We need the rear end of a drone's body. It closes the space behind the cargo hold and carries the operator's controls: a stop button and a key switch for 22 mm panel holes, and a charging socket for a 30 mm one. A backing plate of 130 x 70 mm behind them spreads a 100 N push or pull.

Coordinates: x from the mid plane, y aft from the craft's middle, z from the floor. The side walls' inner faces are at x = ±344.5. The lid ends at y = 690, 1,075 high in the middle and about 1,042 at its sides. Its hinge axis is at y 684, z 1005; at x = ±272 the hinge necks pass over your front edge at a radius of 54. Below, an upright chassis edge rises from z = 626 to 640, reaching y = 850 in the middle. Two radios lie under the tail and must be heard through it. Stay ahead of y = 1,050. Outdoors, 120 a year.

Radios underneath rule out metal, and 120 a year rules out a large injection mould, so this is ASA sheet, formed, trimmed and drilled, with a 1.5 mm wall. It leaves the mould rearward.

The controls sit on a flat 140 mm wide, enough for the 130 mm backing plate. The flat leans out by 21 degrees toward its top, so it faces slightly down and rain doesn't lie on it. Its holes are 22.5, 22.5 and 30.5 mm, spaced 42 mm apart with the stop button in the middle.

The upper face falls away steeply from the lid's rear edge. It starts 2 mm behind the lid and 9 to 21 mm below it, about 42 mm from the hinge axis at the necks, inside their 54 mm. The lid slopes down to its rear edge, so its water would drip 2 mm ahead of a tail that began there, into the space with the radios. A brim therefore runs 8 mm forward, to y = 684, and rises 1 mm on the way, so that the drops land on it and run aft. At the necks the brim lies about 43 mm from the hinge axis, and clears them by 2 mm when the lid is fully open. The ridge between upper and lower faces is rounded to 12 mm. At the bottom a skirt laps the chassis edge from outside with 0.2 mm for the bond, so water runs past the joint.

CAD program (CadQuery, mm):

```python
"""Tail."""

from math import asin, cos, pi, radians, sin, tan
import cadquery as cq
from cadquery import Vector

SKIN = 1.5
WALL_X, WALL_T = 346, 1.5  # outer face of the flat side walls, and their thickness
SILL_Z, HOOD_GAP = 626, 2  # the ledge that the pod stands on
HOOD_END = 690
STRIP_END_Z = 1075  # the centre strip's height at HOOD_END
GLUE = 0.1
LIP_Z = [(-310, 1085), (700, 1042)]
EDGE_R = 6
TAIL_ROWS = {616: [(70, 840), (180, 824), (281, 762), (351, 650)], 930: [(70, 960), (180, 955), (280, 943), (354, 925)]}
TAIL_SLOPE = [(-10, 0.4), (0, -0.9), (64, -128), (290, -275)]  # the upper face's four sections, the first two the brim's: an arch a little under the lid's rear edge, moved by (y, z)
RIM_X, RIM_Y, RIM_CORNER, RIM_BOW = 304, 834, 188, 960  # the rim's centre line
RIM_Z, RIM_W = 580, 40
DECK_Z = 560
BELLY_GAP = 30
RIM_H = RIM_Z - (DECK_Z - BELLY_GAP - SKIN)
UPSTAND, UPSTAND_H = 16, 14
BOND = 0.2


def steps(start, end, count):
    return [start + (end - start) * k / count for k in range(count + 1)]


def lofted(rows, spans, close, wall, axis, out):
    """A solid through rows of points that lie across axis, less a wall. Each span of points is one edge, and close(row) gives
    the corners that shut a row. out says roughly which way the skin faces."""
    wires, axis = [], Vector(axis)
    for i, row in enumerate(rows):
        points = []
        for j, p in enumerate(row):
            run = rows[min(i + 1, len(rows) - 1)][j] - rows[max(i - 1, 0)][j]
            before = row[max(j, 1)] - row[max(j, 1) - 1]
            after = row[min(j + 1, len(row) - 1)] - row[min(j + 1, len(row) - 1) - 1]
            a, b = run.cross(before).normalized(), run.cross(after).normalized()
            middle = run.cross(row[-1] - row[0])
            shift = (a + b) * (-wall / (1 + a.dot(b))) * (1 if middle.dot(Vector(out)) > 0 else -1)
            points.append(p + shift - run * (shift.dot(axis) / run.dot(axis)))
        edges, first = [], 0
        for count in spans:
            some, first = points[first : first + count + 1], first + count
            edges.append(cq.Edge.makeSpline(some, parameters=steps(0, 1, count)) if count > 1 else cq.Edge.makeLine(*some))
        corners = [points[-1], *close(points), points[0]]
        wires.append(cq.Wire.assembleEdges(edges + [cq.Edge.makeLine(a, b) for a, b in zip(corners, corners[1:])]))
    return cq.Workplane(obj=cq.Solid.makeLoft(wires))


def block(x, y, z):
    return cq.Workplane(origin=(x[0], y[0], z[0])).box(x[1] - x[0], y[1] - y[0], z[1] - z[0], centered=False)


def blended(body, radius, *points):
    """Rounds the edges that lie nearest to points."""
    edges = body.edges().vals()
    spots = [cq.Vertex.makeVertex(*point) for point in points]
    return body.newObject([min(edges, key=lambda edge: edge.distance(spot)) for spot in spots]).fillet(radius)


INNER_X = WALL_X - WALL_T
TAIL_Y = HOOD_END + HOOD_GAP
BRIM_Y = TAIL_Y - 8  # the front edge reaches under the lid, and catches its drips


def tail_body(wall):
    under = [[Vector(-x, y, z) for x, y in half[::-1]] + [Vector(x, y, z) for x, y in half] for z, half in TAIL_ROWS.items()]
    under = [[a + (b - a) * share for a, b in zip(*under)] for share in (0, 1, 1.8)]
    body = lofted(under, [3, 1, 3], lambda row: [Vector(p.x * 1.05, 630, p.z) for p in (row[-1], row[0])], wall, (0, 0, 1), (0, 1, 0))
    (y0, z0), (y1, z1) = LIP_Z
    crown, lip = STRIP_END_Z - 8, z0 + (z1 - z0) * (HOOD_END - y0) / (y1 - y0) - 7
    rows = [[Vector(x, TAIL_Y + y, crown - (crown - lip) * (x / WALL_X) ** 2 + z) for y, z in TAIL_SLOPE] for x in steps(-380, 380, 8)]
    body = body.intersect(lofted(rows, [1, 1, 1], lambda row: [Vector(p.x, p.y, 600) for p in (row[-1], row[0])], wall, (1, 0, 0), (0, 0, 1)))
    body = blended(body, 2 * EDGE_R - wall, (-250, 900, 836), (0, 930, 840), (250, 900, 836))
    return body.union(rim_body(wall - SKIN - BOND).intersect(block((-400, 400), (660, 900), (SILL_Z - 6, 700))))  # a skirt that laps the rim's upstand


STERN_LOW, STERN_HIGH = (Vector(0, half[0][1], z) for z, half in TAIL_ROWS.items())
STERN = cq.Plane(
    origin=STERN_LOW + (STERN_HIGH - STERN_LOW) * 0.4,
    xDir=Vector(-1, 0, 0),
    normal=Vector(-1, 0, 0).cross(STERN_HIGH - STERN_LOW),
)
SWITCH_X, INLET_X = -42, 42
STERN_HOLES = [(0, 22.5), (SWITCH_X, 22.5), (INLET_X, 30.5)]  # stop button, main switch and charging inlet: 22 and 30 mm panel holes, IEC 60947-5-1


def rim_line(out=0.0, z=RIM_Z):
    """The rim's centre line in plan, moved outward by out: straight sides, round corners, bowed ends."""
    cx = RIM_X - RIM_CORNER
    turn = asin(cx / (RIM_BOW - RIM_CORNER))
    cy = RIM_Y - RIM_BOW + (RIM_BOW - RIM_CORNER) * cos(turn)

    def corner(sx, sy, a):
        return (sx * (cx + (RIM_CORNER + out) * sin(a)), sy * (cy + (RIM_CORNER + out) * cos(a)))

    line = cq.Workplane(origin=(0, 0, z)).moveTo(*corner(1, -1, pi / 2))
    for s in (1, -1):
        line = (
            line.lineTo(*corner(s, s, pi / 2))
            .threePointArc(corner(s, s, pi / 4), corner(s, s, turn))
            .threePointArc((0, s * (RIM_Y + out)), corner(-s, s, turn))
            .threePointArc(corner(-s, s, pi / 4), corner(-s, s, pi / 2))
        )
    return line.close()


def oval(wall, start, end):
    """Points of the rim's section between two angles from its widest line; it leans in by 2 degrees for the tool."""
    return [((RIM_W - wall) * cos(a) - tan(radians(2)) * RIM_H * abs(sin(a)) * cos(a), RIM_Z + (RIM_H - wall) * sin(a)) for a in map(radians, steps(start, end, 10))]


RIM_TURN, COVE_R = 60, 8  # the oval ends in a cove and an upstand, which the nose and the tail stand round
COVE = [(UPSTAND + COVE_R * (1 + cos(a)), SILL_Z + 5 + COVE_R * sin(a), a) for a in map(radians, (217, 201, 185))]


def rim_body(wall):
    """A solid with the rim's plan: its section swept round the centre line, and the middle filled."""
    core, bottom = -30, RIM_Z - 8
    curve, lean = oval(wall, 0, RIM_TURN), tan(radians(5))
    cove = [(out + wall * cos(a), z + wall * sin(a)) for out, z, a in COVE]
    top = (cove[-1][0] - lean * (UPSTAND_H + 8), cove[-1][1] + UPSTAND_H + 8)
    line = rim_line()
    ring = (
        cq.Workplane("XZ", origin=(RIM_X, line.val().startPoint().y, 0))
        .moveTo(curve[0][0] + 0.3, bottom)
        .lineTo(*curve[0])
        .spline(curve[1:], includeCurrent=True)
        .spline(cove, includeCurrent=True)
        .lineTo(*top)
        .lineTo(core, top[1])
        .lineTo(core, bottom)
        .close()
        .sweep(line, transition="transformed")
    )
    return ring.union(rim_line(core + 10, bottom).extrude(top[1] - bottom))


tail = (
    tail_body(0)
    .intersect(block((GLUE - INNER_X, INNER_X - GLUE), (BRIM_Y, 1000), (SILL_Z, 1200)))
    .cut(tail_body(SKIN))
)
for x, d in STERN_HOLES:
    tail = tail.cut(cq.Workplane(STERN).workplane(offset=-10).moveTo(x, 0).circle(d / 2).extrude(20))

result = tail
```
